Where a robot's forearm leaves its neck, a lip seal keeps the grease and oil in and the coolant out. The forearm is aluminium, too soft for the lip to run on. Design what the lip runs on.

- Levels count from the front face of a bearing's inner ring. The forearm's seat is 88 mm in diameter from 0.5 mm to a shoulder at 14 mm.
- The seal is a standard 95 × 125 × 8 mm, fixed in the neck between 3 and 11 mm.
- The forearm turns both ways, up to 60 rpm, and may run 40 K warmer than when it was built.
- It must never creep on the forearm, nor leak beneath.
- Outside the lip there is coolant spray with rust inhibitor.
- Quantity: 1,500 a year.

The lip needs a hard, smooth surface of 95 mm, held fast on aluminium. A plain pressed ring gives that and can be replaced when worn.

It is turned from C45 tube, hardened to 52 HRC and ground inside and out. The bore is 87.9 mm, 0.1 mm under the seat, so the press fit both holds and seals it. Warm aluminium outgrows steel: 40 K adds 11 × 10⁻⁶ × 40 × 88 = 0.04 mm, so the grip only tightens. Even if the ring took all the stretch, 0.14 / 88 × 210,000 = 334 MPa is far below what hardened C45 bears.

At 13.8 mm long it fills the seat from the shoulder to 0.2 mm before the bearing ring, so it never pushes on the bearing. Edges of 1 mm let the lip slide on uncut.

Outside the lip the bare steel relies on the coolant's inhibitor.

The model, in CadQuery:

```python
"""Seal track, along z. The front face of the bearing's inner ring, from which the levels count, is at z = 258."""

import cadquery as cq

BELL = 272
START = 258.2
OUTSIDE = 95
BORE = 87.9
EDGE = 1

result = (
    cq.Workplane("XY", origin=(0, 0, START))
    .circle(OUTSIDE / 2)
    .circle(BORE / 2)
    .extrude(BELL - START)
    .faces("<Z or >Z")
    .edges()
    .chamfer(EDGE)
)
```
